To hold a boat window open at any angle, a washer rubs on each side of a fixed aluminium knuckle, whose flat face has a 6.5 mm radius round a 5 mm pin. Measured from that face, the plastic cheek that must turn the washer begins at 2.3 mm and has a hexagon bore 8.2 mm across flats, which on one side opens at 6.8 mm into a wider bore for two 10 mm disc springs in series and on the other runs on to hold the pin's nut; the fork's root lies 8 mm from the pin's axis, and a corner of the hexagon points to it. The springs press with 180 N, and none of that may reach the cheek, even when the parts shift by 0.3 mm. The washer sees salt spray and gives about 0.2 N m of friction; 32,000 are made a year.

The washer has two jobs: to rub on the knuckle, and to carry the springs' force past a plastic cheek that would creep. It is therefore a disc and a sleeve in one piece. Sintered stainless steel resists salt, and pressing forms the hexagon without machining, which pays at 32,000 a year.

The disc is 2 mm thick and leaves 0.3 mm to the cheek. With a 6.5 mm radius, its friction acts at a mean radius of 4.8 mm: 0.25 x 180 x 4.8 = 216 N mm, taking friction as 0.25. The face pressure is only 180 / 112 = 1.6 MPa.

The sleeve is 8.1 mm across flats, so it slides in the cheek but turns with it. It ends 7.5 mm from the friction face, 0.7 mm past the shorter hexagon bore, and so keeps the springs off the cheek through the 0.3 mm shift. A 6 mm wide tail fills the gap to the fork's root.

The model, in CadQuery:

```python
"""Friction washer."""

import math

import cadquery as cq

BARREL = 6.5
LEAF_ROOT = -8
WASHER_T = 2
WASHER_TAIL = 6
KNUCKLE_BORE = 5.1
SLEEVE_FLATS = 8.1
SLEEVE_L = 5.5

tail_l = -LEAF_ROOT - 0.2  # fills the gap to the fork's root

plate = (
    cq.Workplane("XY")
    .circle(BARREL)
    .extrude(WASHER_T)
    .union(
        cq.Workplane("XY")
        .center(-tail_l / 2, 0)
        .rect(tail_l, WASHER_TAIL)
        .extrude(WASHER_T)
    )
    .edges("|Z")
    .filter(lambda e: e.Center().x < 0)
    .fillet(0.8)
)

sleeve = (
    cq.Workplane("XY")
    .polygon(6, SLEEVE_FLATS / math.cos(math.pi / 6))
    .extrude(WASHER_T + SLEEVE_L)
    .edges("|Z")
    .fillet(0.5)
)

# Its hexagon sleeve slides in the cheek and turns with it
washer = (
    plate.union(sleeve)
    .faces(">Z")
    .workplane(origin=(0, 0, 0))
    .hole(KNUCKLE_BORE)
)

result = washer
```
